This part joins the two blades of kitchen scissors for good and is the axle on which one turns. Datum: the plane where the blades touch.

**Above it:** the turning blade, 2.5 mm thick with a 6.0 mm bore; a 1.0 mm and a 0.8 mm washer, both of 6.4 mm bore; and a disc spring, 12.5 x 6.2 mm, 0.8 mm high when free. The spring must be held at 0.6 mm, where it pushes with about 110 N.

**Below it:** the fixed blade, 2.5 mm thick, with a 4.5 mm square hole, corners of 1.5 mm radius. This part must not turn in it.

A cover leaves 7.1 mm above the datum on the axis, and 6.4 mm at 5.3 mm radius. Underneath, stay within 2 mm of the blade. The worst cut puts 1,320 N across the axle. It gets wet, at up to 70 °C. Yearly need: 200,000.

The spring must be set without any adjustment, so a shoulder does it. The shoulder seats on the fixed blade, and the journal above it is 2.5 + 1.0 + 0.8 + 0.6 = 4.9 mm long.

- **Journal:** 5.9 mm, for 0.1 mm of play in the bore. The worst cut gives 1,320 / (5.9 x 2.5) = 90 MPa.
- **Neck:** 4.5 mm square to fill the hole, so it can't turn. Its section is 18.3 mm², and 1,320 / 18.3 = 72 MPa in shear.
- **Head:** 10.5 mm across and 1.8 mm high, domed to fit under the cover.
- **Tail:** spun over at assembly to 7 mm across and 1.2 mm high, with a rounded rim.

Stainless 304 bears the washing and is soft enough to spin. Cold heading suits the quantity, and the diameters fall from the head down to the unset tail, as it requires.

The model, in FreeCAD:

```python
"""Pivot rivet. As set."""

import math

import FreeCAD as App
import Part
from FreeCAD import Vector

BLADE_T = 2.5
BORE_D, PLAY = 6, 0.1
SQUARE, SQUARE_R = 4.5, 1.5  # keys the rivet to the fixed blade; its neck swells to fill this hole
HEAD_D, HEAD_H, HEAD_RIM, HEAD_R = 10.5, 1.8, 1, 0.2
TAIL_D, TAIL_H, TAIL_R = 7, 1.2, 0.9  # the low, smooth head that riveting leaves underneath
THRUST_T = 1
WASHER_T = 0.8
SPRING_SET = 0.6
WASHER_Z = BLADE_T + THRUST_T
SPRING_Z = WASHER_Z + WASHER_T
JOURNAL_L = SPRING_Z + SPRING_SET  # the shoulder seats on the fixed blade, so this length sets the tension


def rivet_top():
    """Head and journal, with the shoulder on z = 0."""
    journal = (BORE_D - PLAY) / 2
    rim = Vector(HEAD_D / 2, 0, JOURNAL_L + HEAD_RIM)
    crown = Vector(0, 0, JOURNAL_L + HEAD_H)
    rise = HEAD_H - HEAD_RIM
    dome_r = ((HEAD_D / 2) ** 2 + rise**2) / (2 * rise)
    on_dome = Vector(HEAD_D / 4, 0, crown.z - dome_r + math.sqrt(dome_r**2 - (HEAD_D / 4) ** 2))
    outline = Part.makePolygon([
        crown,
        Vector(0, 0, 0),
        Vector(journal, 0, 0),
        Vector(journal, 0, JOURNAL_L),
        Vector(HEAD_D / 2, 0, JOURNAL_L),
        rim,
    ])
    dome = Part.Arc(rim, on_dome, crown).toShape()
    profile = Part.Face(Part.Wire(outline.Edges + [dome]))
    top = profile.revolve(Vector(0, 0, 0), Vector(0, 0, 1), 360)
    # the three circles of the head: its root, its lower edge and its rim
    circles = [
        e for e in top.Edges
        if abs(e.CenterOfMass.x) < 1 and JOURNAL_L - 0.5 < e.CenterOfMass.z < rim.z + 0.1
    ]
    return top.makeFillet(HEAD_R, circles)


neck = Part.makeBox(SQUARE, SQUARE, BLADE_T, Vector(-SQUARE / 2, -SQUARE / 2, -BLADE_T))
neck = neck.makeFillet(SQUARE_R, [e for e in neck.Edges if e.BoundBox.ZLength > BLADE_T / 2])

tail = Part.makeCylinder(TAIL_D / 2, TAIL_H, Vector(0, 0, -BLADE_T - TAIL_H))
tail = tail.makeFillet(TAIL_R, [e for e in tail.Edges if e.BoundBox.ZMax < -BLADE_T - TAIL_H / 2])

result = rivet_top().fuse(neck).fuse(tail)
Part.show(result)
```
